- Bolts a small servo motor to its machine and carries the shaft's front bearing and seal. 20,000 a year.
- Datum: mounting face and shaft axis; sizes run rearwards.
- Machine: 70 H7 recess, over 3 mm deep; four M6 cap screws from behind, on a 90 circle on the diagonals; 80 mm square space.
- Housing: joint face at 11, bore 74, corners cut back to 26 from the axis. Four M4 threads on an 84 circle, 13° clockwise from the diagonals seen from behind, for screws 16 long. Nothing may stand proud of the mounting face there.
- Bearing: outer ring 47 x 14, from 4.5 to 18.5, clamped from behind by a flat plate with four M3 screws on a 55 circle, on the diagonals.
- Shaft seal 30 x 5, from -2.8 to 2.2.
- Circlip on the shaft: 27 across, from 3.3 to 4.5; it turns with the shaft and must not touch.
- Loads: 540 N radial and 150 N rearwards at the bearing; 7.17 N m.
- About 100 °C; water jets.

Ribs, pockets and bosses all come free in a casting, so this is die-cast A380, turned from both sides where it must fit. The spigot is 70 mm and 3 high. The bearing seat is 46.98 mm, 0.02 under the ring; hot aluminium loses that grip, so the clamping matters. Its boss stops at 18.3, which leaves the ring 0.2 proud for the plate to clamp.

A register 73.95 mm across and 7.3 long centres the housing. Its groove leaves 1.2 mm for a 1.5 mm O-ring, a squeeze of a fifth.

The M4 heads sit in notches 5 deep, 1 mm below the mounting face. That leaves 6 mm of metal under them and puts 10 mm of screw into the housing. The M6 screws pass through ears 8 thick.

Pockets in front and coring behind keep the floor near 3.5 mm, for even cooling in the die. Eight ribs tie the bearing boss to the register.

CAD program (CadQuery, mm):

```python
"""Front flange."""

import math
import cadquery as cq

FRAME = 80
HALF = FRAME / 2
RELIEF, RELIEF_R, LOBE_R = 26, 6, 3  # corner reliefs, which clear the mounting bolts
TIE_PCD, TIE_ANGLE = 84, 32  # M4 screws into the housing
TIE_CLEAR = 4.3
PITCH = {2.5: 0.45, 3: 0.5, 4: 0.7, 6: 1}  # ISO metric coarse
STOCK = 0.5  # machining stock on the die castings
LEAD_IN = 0.5
SPIGOT_D, SPIGOT_H, SPIGOT_RELIEF = 70, 3, (1.5, 0.15)  # the relief in the face at its root: wide, deep
BOLT_PCD, BOLT_HOLE = 90, 6.6
FLANGE_T, EAR_T, EAR_R = 11, 8, 7
NOTCH_W, NOTCH_FLOOR = 9.6, 5
POCKET_R, POCKET_RIB, POCKET_DEPTH, POCKET_BLEND = (22, 31), 4, 3, 0.4
FACE_GROOVE_R, FACE_GROOVE_DEPTH = (16.8, 20.2), 2
FLANGE_FLOOR, FLANGE_BOSS_D = 3.5, 55
REGISTER_PLAY, REGISTER_WALL = 0.05, 3.2
RIB_T = 2.2
LOBE_POCKET = [(24.4, 28.6, 0.9), (24.4, 38.2, 1.5), (10, 38.2, 0.9), (18.5, 34, 9)]  # cores out the lobes that have no screw
CORD_GROOVE_W = 2
CORD_GROOVE_DEPTH = 1.2
CORD_LAND = 1
FRONT_BEARING, FRONT_BEARING_AT = (20, 47, 14, 28.6), 4.5  # 6204, fixed
FLANGE_TIGHT = 0.02
SEAL_OD = 30
SEAL_W = 5
SEAL_AT = -2.8
SEAL_STOP_D, RING_RELIEF_D, RING_RELIEF = 28.5, 40, 0.8
RETAINER_NIP = 0.2
RETAINER_PCD = 55
RETAINER_SCREW_D = 3
RETAINER_POST_D, RETAINER_THREAD, RETAINER_DRILL = 6.4, 7.5, 9
FLANGE_BOSS_END = FRONT_BEARING_AT + FRONT_BEARING[2] - RETAINER_NIP  # and the tip of the flange's register
STATOR_OD = 74


def tan(degrees):
    return math.tan(math.radians(degrees))


def polar(r, degrees):
    return r * math.cos(math.radians(degrees)), r * math.sin(math.radians(degrees))


def turn(points, degrees):
    c, s = polar(1, degrees)
    return [(x * c - y * s, x * s + y * c, *r) for x, y, *r in points]


def around(points, count):
    return [p for k in range(count) for p in turn(points, k * 360 / count)]


def corners(points):
    """Each corner of a closed outline, with the directions into and out of it and its radius, if any."""
    for before, (x, y, *radius), after in zip([points[-1], *points], points, [*points[1:], points[0]]):
        corner = cq.Vector(x, y)
        a = (corner - cq.Vector(before[0], before[1])).normalized()
        b = (cq.Vector(after[0], after[1]) - corner).normalized()
        yield corner, a, b, radius


def sketch(points, plane="XY", z=0):
    """A closed outline with its corner radii, drawn on that plane."""
    outline = cq.Workplane(plane, origin=(0, 0, z))
    for k, (corner, a, b, radius) in enumerate(corners(points)):
        r = radius[0] if radius else 0
        half = a.getAngle(b) / 2
        start = corner - a * (r * math.tan(half)) if r else corner
        outline = outline.lineTo(start.x, start.y) if k else outline.moveTo(start.x, start.y)
        if r:
            middle = corner + (b - a).normalized() * (r / math.cos(half) - r)
            end = corner + b * (r * math.tan(half))
            outline = outline.threePointArc((middle.x, middle.y), (end.x, end.y))
    return outline.close()


def inset(points, by):
    """An anticlockwise outline with every side moved in by that much."""
    moved = []
    for corner, a, b, radius in corners(points):
        shift = cq.Vector(-a.y - b.y, a.x + b.x) * (by / (1 + a.dot(b)))
        moved.append((corner.x + shift.x, corner.y + shift.y, *[r - by * math.copysign(1, a.cross(b).z) for r in radius]))
    return moved


def drafted(points, z0, z1, degrees):
    """A loft from an outline at z0 whose walls lean in by the draft on their way to z1."""
    ends = [sketch(points, z=z0).val(), sketch(inset(points, abs(z1 - z0) * tan(degrees)), z=z1).val()]
    return cq.Workplane(obj=cq.Solid.makeLoft(ends, True))


def section(points):
    """Half a section (radius, z), revolved about Z."""
    return sketch(points, "XZ").revolve(360, (0, 0, 0), (0, 1, 0))


def cones(points, z, r0, r1, height):
    return cq.Workplane(origin=(0, 0, z)).pushPoints(points).eachpoint(cq.Solid.makeCone(r0, r1, height))


def box_outline(x0, y0, x1, y1, *radius):
    return [(x0, y0, *radius), (x1, y0, *radius), (x1, y1, *radius), (x0, y1, *radius)]


def frame_outline(relief_r=RELIEF_R):
    return around([(HALF, RELIEF, LOBE_R), (RELIEF, RELIEF, relief_r), (RELIEF, HALF, LOBE_R)], 4)


TIE_HOLES = around([polar(TIE_PCD / 2, TIE_ANGLE)], 4)
BOLT_HOLES = around([polar(BOLT_PCD / 2, 45)], 4)
RETAINER_HOLES = around([polar(RETAINER_PCD / 2, 45)], 4)


def register(bore, face, way, length):
    """A shield's register with its O-ring groove, from the joint face to its tip; way is its direction along Z."""
    r, z = (bore - REGISTER_PLAY) / 2, lambda depth: face + way * depth
    floor, far = bore / 2 - CORD_GROOVE_DEPTH, CORD_LAND + CORD_GROOVE_W
    return [(r, face), (r, z(CORD_LAND)), (floor, z(CORD_LAND)), (floor, z(far)), (r, z(far)), (r, z(length - LEAD_IN)), (r - LEAD_IN, z(length))]


SPIGOT_PROFILE = [(SPIGOT_D / 2 - LEAD_IN, -SPIGOT_H), (SPIGOT_D / 2, LEAD_IN - SPIGOT_H), (SPIGOT_D / 2, SPIGOT_RELIEF[1]),
                  (SPIGOT_D / 2 + SPIGOT_RELIEF[0] / 2, SPIGOT_RELIEF[1]), (SPIGOT_D / 2 + SPIGOT_RELIEF[0], 0)]
FLANGE_REGISTER = register(STATOR_OD, FLANGE_T, 1, FLANGE_BOSS_END - FLANGE_T)
SEAL_PROFILE = [(SEAL_OD / 2 + 0.3, -SPIGOT_H), (SEAL_OD / 2, 0.5 - SPIGOT_H), (SEAL_OD / 2, SEAL_AT + SEAL_W), (SEAL_STOP_D / 2, SEAL_AT + SEAL_W)]
FLANGE_SEAT_R = (FRONT_BEARING[1] - FLANGE_TIGHT) / 2
FRONT_SEAT_PROFILE = [(FLANGE_SEAT_R + LEAD_IN, FLANGE_BOSS_END), (FLANGE_SEAT_R, FLANGE_BOSS_END - LEAD_IN), (FLANGE_SEAT_R, FRONT_BEARING_AT),
                      (RING_RELIEF_D / 2, FRONT_BEARING_AT), (RING_RELIEF_D / 2, FRONT_BEARING_AT - RING_RELIEF), (SEAL_STOP_D / 2, FRONT_BEARING_AT - RING_RELIEF)]


def spigot_pocket():
    levels = []
    for depth, flare in ((-STOCK, POCKET_BLEND + STOCK), (POCKET_BLEND, 0), (POCKET_DEPTH, 0)):
        lean = depth * tan(10) - flare * tan(30)
        r0, r1 = POCKET_R[0] + lean, POCKET_R[1] - lean
        a0, a1 = [45 - math.degrees(math.asin((POCKET_RIB / 2 + lean) / r)) for r in (r0, r1)]
        sector = (
            cq.Workplane(origin=(0, 0, depth - SPIGOT_H))
            .moveTo(*polar(r0, -a0))
            .lineTo(*polar(r1, -a1))
            .threePointArc((r1, 0), polar(r1, a1))
            .lineTo(*polar(r0, a0))
            .threePointArc((r0, 0), polar(r0, -a0))
            .close()
        )
        level = cq.Face.makeFromWires(sector.val())
        levels.append(level.fillet2D(2.2 - lean, level.Vertices()).outerWire())
    return cq.Workplane(obj=cq.Solid.makeLoft(levels, True)).faces(">Z").edges().fillet(1.2)


def front_flange_casting():
    front, tip, seat = -SPIGOT_H - STOCK, FLANGE_BOSS_END + STOCK, FRONT_BEARING[1] / 2
    boss, outer, inner = FLANGE_BOSS_D / 2, STATOR_OD / 2, STATOR_OD / 2 - REGISTER_WALL
    x, y = TIE_HOLES[0]
    casting = drafted(box_outline(-HALF, -HALF, HALF, HALF, EAR_R), EAR_T, -STOCK, 1.5)
    casting = casting.faces("<Z").edges().chamfer(STOCK + 0.4)
    casting = casting.union(drafted(frame_outline(), EAR_T, FLANGE_T + STOCK, 2))
    casting = casting.union(section([(0, front), (SPIGOT_D / 2 + 0.35, front), (SPIGOT_D / 2 + STOCK, -STOCK), (outer + STOCK, FLANGE_T), (outer + 0.25, tip), (0, tip)]))
    casting = casting.cut(section([(inner, tip), (inner - 0.65, FLANGE_FLOOR, 1.5), (boss + 0.3, FLANGE_FLOOR, 1.5), (boss - 0.3, tip)]))
    casting = casting.union(cones(RETAINER_HOLES, FLANGE_FLOOR - 1, RETAINER_POST_D / 2 + 0.5, RETAINER_POST_D / 2, tip - FLANGE_FLOOR + 1))
    ribs = (
        cq.Workplane(origin=(0, 0, FLANGE_FLOOR - 1))
        .polarArray((boss + inner) / 2, 0, 360, 8)
        .rect(inner - boss + 2, RIB_T + 0.4)
        .extrude(FLANGE_T - FLANGE_FLOOR + 2, taper=2)
    )
    casting = casting.union(ribs)  # ribs from boss to register
    floor = FRONT_BEARING_AT + STOCK
    casting = casting.cut(section([
        (0, front), (SEAL_OD / 2 - 0.3, front), (SEAL_OD / 2 - 0.6, SEAL_AT + SEAL_W - STOCK), (SEAL_STOP_D / 2 - 0.4, SEAL_AT + SEAL_W - STOCK / 2),
        (SEAL_STOP_D / 2 - 0.5, FLANGE_FLOOR), (SEAL_STOP_D / 2 - 0.4, floor - RING_RELIEF), (RING_RELIEF_D / 2 - 1, floor - RING_RELIEF),
        (RING_RELIEF_D / 2 - 0.3, floor), (seat - 0.85, floor, 0.8), (seat - 0.3, tip), (0, tip)]))
    r0, r1 = FACE_GROOVE_R
    casting = casting.cut(section([(r0, front), (r0 + 0.45, FACE_GROOVE_DEPTH - SPIGOT_H, 1), (r1 - 0.45, FACE_GROOVE_DEPTH - SPIGOT_H, 1), (r1, front)]))
    notch = (
        cq.Workplane(origin=(0, 0, -STOCK))
        .moveTo(x + NOTCH_W / 2, y)
        .slot2D(2 * NOTCH_W + 0.4, NOTCH_W + 0.4)
        .extrude(NOTCH_FLOOR + STOCK, taper=4)
    )
    lobe_pocket = drafted(LOBE_POCKET, FLANGE_T + STOCK, FLANGE_FLOOR, 3)
    for tool in (spigot_pocket(), notch, lobe_pocket):
        for angle in (0, 90, 180, 270):
            casting = casting.cut(tool.rotate((0, 0, 0), (0, 0, 1), angle))
    return casting.cut(cones(BOLT_HOLES, -STOCK, BOLT_HOLE / 2 - 0.15, BOLT_HOLE / 2 - 0.6, EAR_T + STOCK))


below, above = -SPIGOT_H - 1, FLANGE_BOSS_END + 1
flange = (
    front_flange_casting()
    .cut(section([(0, below), (FRAME, below), (FRAME, 0), *SPIGOT_PROFILE[::-1], *SEAL_PROFILE, *FRONT_SEAT_PROFILE[::-1], (0, FLANGE_BOSS_END)]))
    .cut(section([(FRAME, FLANGE_T), *FLANGE_REGISTER, (0, FLANGE_BOSS_END), (0, above), (FRAME, above)]))
    .copyWorkplane(cq.Workplane(origin=(0, 0, FLANGE_BOSS_END)))
    .pushPoints(RETAINER_HOLES)
    .hole(RETAINER_SCREW_D, RETAINER_THREAD)
    .pushPoints(RETAINER_HOLES)
    .hole(RETAINER_SCREW_D - PITCH[RETAINER_SCREW_D], RETAINER_DRILL)
    .pushPoints(BOLT_HOLES)
    .hole(BOLT_HOLE)
    .pushPoints(TIE_HOLES)
    .hole(TIE_CLEAR)
)

result = flange
```
